Design the piece that carries a press-on drive tyre on a wheel reducer. The tyre has a steel band with a 110 H7 bore, 60 mm wide. Measured outward from the tyre's middle plane, the reducer's output face lies at 22 mm. It has a 32 mm pilot standing 5 mm proud and five M8 threads, 13 mm deep, on a 52 mm circle. The reducer's fixed case, 80 mm across, starts at 8 mm and runs inward through the tyre. The wheel bears 4.7 kN and passes 90 N·m at peak. Fitters replace the tyre with the wheel taken off. 150 a year.

The reducer has to sit inside the tyre, so the hub becomes a cup: a web at the outer end and a rim round the case. It is turned from C45. The tyre's seat and the pilot bore are cut in one chucking, which keeps the tyre true to the reducer.

The web is 8 mm thick and fills the space between the output face and the tyre's outer edge. An M8 × 20 screw then has 12 mm in the thread. Five screws clamped with about 15 kN each hold 5 × 15 kN × 0.15 × 26 mm = 290 N·m by friction, three times the peak.

The bore is 88 mm, which leaves 4 mm round the fixed case and a rim 11 mm thick. The seat measures 110.15 mm for a press fit, and tapers over its first 3 mm so the band starts straight.

CAD program (CadQuery, mm):

```python
"""Wheel hub. z = 0 is the tyre's outer edge, 30 mm outward from its middle plane, and z runs inward."""

import math
import cadquery as cq

CLEAR = {3: 3.4, 4: 4.5, 5: 5.5, 6: 6.6, 8: 9, 10: 11, 12: 13.5}


def polar(radius, degrees):
    return radius * math.cos(math.radians(degrees)), radius * math.sin(math.radians(degrees))


def circle_of(count, diameter, first=0):
    return [polar(diameter / 2, first + 360 * k / count) for k in range(count)]


WHEEL_W = 60
HUB_D = 110
HUB_WEB = 8
HUB_SCREWS = circle_of(5, 52, 90)
HUB_PILOT, HUB_BORE, TYRE_PRESS = 32, 88, 0.15
HUB_OUTSIDE = [(HUB_D / 2 - 1, 0), ((HUB_D + TYRE_PRESS) / 2, 3), ((HUB_D + TYRE_PRESS) / 2, WHEEL_W - 1), (HUB_D / 2 - 1, WHEEL_W)]
HUB_INSIDE = [(HUB_PILOT / 2 + 0.02, 0), (HUB_PILOT / 2 + 0.02, HUB_WEB - 0.5), (HUB_PILOT / 2 + 0.5, HUB_WEB), (HUB_BORE / 2, HUB_WEB), (HUB_BORE / 2, WHEEL_W - 1),
              (HUB_BORE / 2 + 1, WHEEL_W)]

hub = (
    cq.Workplane("XZ")
    .polyline([*HUB_OUTSIDE, *reversed(HUB_INSIDE)])
    .close()
    .revolve(360, (0, 0, 0), (0, 1, 0))
    .copyWorkplane(cq.Workplane("XY", origin=(0, 0, HUB_WEB)))
    .pushPoints(HUB_SCREWS)
    .hole(CLEAR[8])
)

result = hub
```
